At the front corner of a warehouse robot a safety lidar looks out over the cover. This part holds the lidar's base 79 mm above the steel floor plate of the chassis. The base is 72 x 72 mm and takes two M4 screws from above, at opposite corners of a 58 mm square centred on the lidar's axis; once the chassis is built, nobody can reach underneath with a spanner. The lidar weighs about 0.3 kg, but someone may press down on its middle with 100 N. The place is dry and indoors, and 200 are needed a year.

A lidar needs a flat seat at a fixed height, and one bend gives that. I take 4 mm S235, laser cut, with a 72 x 72 mm seat and a leg of the same width that is welded to the floor plate along its lower edge.

Nuts can't be held from below, so the two M4 holes are tapped in the sheet. Four millimetres give more than five threads. The hole beside the leg ends only 5 mm from the start of the bend, and bending would pull it out of round, so both are drilled and tapped after the bend is made, not cut by the laser.

The leg stands to one side, its middle 42 mm from the lidar's axis. Pressing down with 100 N bends it with 4.2 N m, and a section of 72 x 4 mm then sees 22 MPa. A second leg isn't needed, and the open side leaves room for the leads. The two free corners are rounded to 6 mm.

The model, in CadQuery:

```python
"""Front lidar bracket. z = 0 is the floor that the robot drives on, and the floor plate's top is at z = 30; the lidar's axis is at x = y = 0."""

import cadquery as cq

SIDES = (1, -1)
FLOOR_Z = 30
STAND_T = 4
LIDAR_FOOT = (109, 159)
LIDAR_HOLES = 58


def lidar_screws():
    return [(s * LIDAR_HOLES / 2, s * LIDAR_HOLES / 2) for s in SIDES]


half = 36
top = LIDAR_FOOT[0]
foot = FLOOR_Z
hole = 4
spots = lidar_screws()

t = STAND_T
bracket = (
    cq.Workplane("YZ")
    .moveTo(half, top)
    .lineTo(-half, top)
    .tangentArcPoint((-half - 2 * t, top - 2 * t), relative=False)
    .lineTo(-half - 2 * t, foot)
    .lineTo(-half - t, foot)
    .lineTo(-half - t, top - 2 * t)
    .tangentArcPoint((-half, top - t), relative=False)
    .lineTo(half, top - t)
    .close()
    .extrude(half, both=True)
    .edges("|Z and >Y")
    .fillet(6)
    .copyWorkplane(cq.Workplane("XY", origin=(0, 0, top)))
    .pushPoints(spots)
    .hole(hole, t)
)

result = bracket
```
